The front idler of a rubber track needs a carrier that slides to set the tension. Two per machine, 600 a year, in mud and grit.

Datum: the idler's axis at normal tension, and the top of the track beam.
- Idler: 108 mm diameter, axis 34 mm above the beam. Hub and spacers together measure 59.4 mm across, on an M10 through bolt.
- Beam: flat top, starting 160 mm behind the axis.
- Two M12 clamp bolts screw down into the beam, 192 and 247 mm behind the axis. Each head sits on a spacer 25 mm in diameter and 35 mm long. A spanner must reach the heads from the side.
- Travel: 20 mm forward, 70 mm back.
- An M12 push screw from behind sets the tension and takes the track's rearward load. It bears 26 mm above the beam on an 8 mm steel heel, welded into the carrier's rear end with its rear face 293 mm behind the axis.
- The track's horns pass 67 mm above the beam.
- Loads: 1,750 N upward at the idler over an obstacle, or 4,400 N rearward from the track.

The carrier must hold the axle on both sides, slide on a flat and resist bending over a long overhang. A channel folded from 5 mm S235 does all three: its floor slides on the beam and its flanges reach forward as the two arms. It is 60 mm wide inside, so the idler's stack slips in with 0.6 mm to spare before the bolt draws the flanges up.

One slot, 13.5 mm wide, serves both bolts over the 90 mm of travel. At normal tension the flanges are 36 mm high at the bolts, 4 mm below the heads, so a spanner passes over them. Toward the idler they rise to 52 mm, 15 mm under the horns.

Slid fully forward, the idler is 212 mm ahead of the first bolt. Counting only the two flanges, 1,750 × 212 / 2,160 = 172 MPa, under the 235 MPa yield. In front of the floor the arms are centred on the axle, so the track's pull doesn't bend them there.

The part in FreeCAD (millimetres):

```python
"""Idler fork. A channel that slides on the beam's top, whose flanges reach forward to the idler.

The solid's z = 0 is the beam's top. y runs rearward, with the idler's axis at y = -552 at normal tension.
"""

import math

import FreeCAD as App
import Part
from FreeCAD import Vector

CLEAR = {3: 3.4, 4: 4.5, 5: 5.5, 6: 6.6, 8: 9, 10: 11, 12: 13.5}  # clearance holes
TRACK_T = 34
TRACK_TOP = 266
IDLER_D = 108
IDLER_HUB_W = 36
IDLER_Y, IDLER_Z = -552, TRACK_TOP - TRACK_T - IDLER_D / 2
SPACER_L = 11.7
WHEEL_PLAY = 0.3  # at each side, to slide a wheel into its channel; the bolt draws the walls in
BEAM_TOP = 144
IDLER_SPAN = IDLER_HUB_W + 2 * (SPACER_L + WHEEL_PLAY)  # between the walls
FORK_T, FORK_H, FORK_FRONT, FORK_REAR = 5, 52, -455, -255  # track tensioner
FORK_TAKE_UP, FORK_RETURN = 20, 70  # slid right back, it gives 130 of slack to lift the horns over the wheels
FORK_LOW = 36
FORK_SHOULDER = (-440, -400)
FORK_BOLTS_Y = (-360, -305)

XZ = App.Placement(Vector(0, 0, 0), App.Rotation(Vector(1, 0, 0), 90))
YZ = App.Placement(Vector(0, 0, 0), App.Rotation(Vector(1, 1, 1), 120))


def outline(plane, points):
    """A closed outline; a third number in a point rounds that corner."""
    corners = [plane.multVec(Vector(p[0], p[1], 0)) for p in points]
    starts, ends, arcs = [], [], []
    for i, p in enumerate(points):
        corner = corners[i]
        start = end = corner
        arc = None
        if len(p) == 3:
            u = (corners[i - 1] - corner).normalize()
            v = (corners[(i + 1) % len(corners)] - corner).normalize()
            angle = u.getAngle(v) / 2
            start = corner + u * (p[2] / math.tan(angle))
            end = corner + v * (p[2] / math.tan(angle))
            middle = corner + (u + v).normalize() * (p[2] / math.sin(angle) - p[2])
            arc = Part.Arc(start, middle, end).toShape()
        starts.append(start)
        ends.append(end)
        arcs.append(arc)
    edges = []
    for i, arc in enumerate(arcs):
        edges.append(Part.LineSegment(ends[i - 1], starts[i]).toShape())
        if arc:
            edges.append(arc)
    return Part.Face(Part.Wire(edges))


half, bend, axle = IDLER_SPAN / 2 + FORK_T, 2 * FORK_T + 1, IDLER_Z - BEAM_TOP
nose = IDLER_Y - (FORK_H - axle)

# the folded sheet
inner = half - FORK_T
section = [
    (-half, FORK_H + 5), (-half, 0, bend), (half, 0, bend), (half, FORK_H + 5),
    (inner, FORK_H + 5), (inner, FORK_T, FORK_T + 1), (-inner, FORK_T, FORK_T + 1), (-inner, FORK_H + 5),
]
fork = outline(XZ, section).extrude(Vector(0, nose - 5, 0))

# its shape from the side
flank = [(FORK_REAR, -5), (FORK_REAR, FORK_LOW, 8), (FORK_SHOULDER[1], FORK_LOW, 20), (FORK_SHOULDER[0], FORK_H, 20), (nose, FORK_H, 16), (nose, 2 * axle - FORK_H, 16), (FORK_FRONT - 6, 2 * axle - FORK_H), (FORK_FRONT, bend), (FORK_FRONT, -5)]
side = outline(YZ, flank)
side.translate(Vector(-2 * half, 0, 0))
fork = fork.common(side.extrude(Vector(4 * half, 0, 0)))

# the idler's axle
fork = fork.cut(Part.makeCylinder(CLEAR[10] / 2, 2 * half + 2, Vector(-half - 1, IDLER_Y, axle), Vector(1, 0, 0)))

# the slot for the bolts
r = CLEAR[12] / 2
front, rear = FORK_BOLTS_Y[0] - FORK_RETURN, FORK_BOLTS_Y[1] + FORK_TAKE_UP
slot = Part.Wire([
    Part.LineSegment(Vector(r, front, 0), Vector(r, rear, 0)).toShape(),
    Part.Arc(Vector(r, rear, 0), Vector(0, rear + r, 0), Vector(-r, rear, 0)).toShape(),
    Part.LineSegment(Vector(-r, rear, 0), Vector(-r, front, 0)).toShape(),
    Part.Arc(Vector(-r, front, 0), Vector(0, front - r, 0), Vector(r, front, 0)).toShape(),
])
fork = fork.cut(Part.Face(slot).extrude(Vector(0, 0, FORK_T)))

result = fork.removeSplitter()
Part.show(result)
```
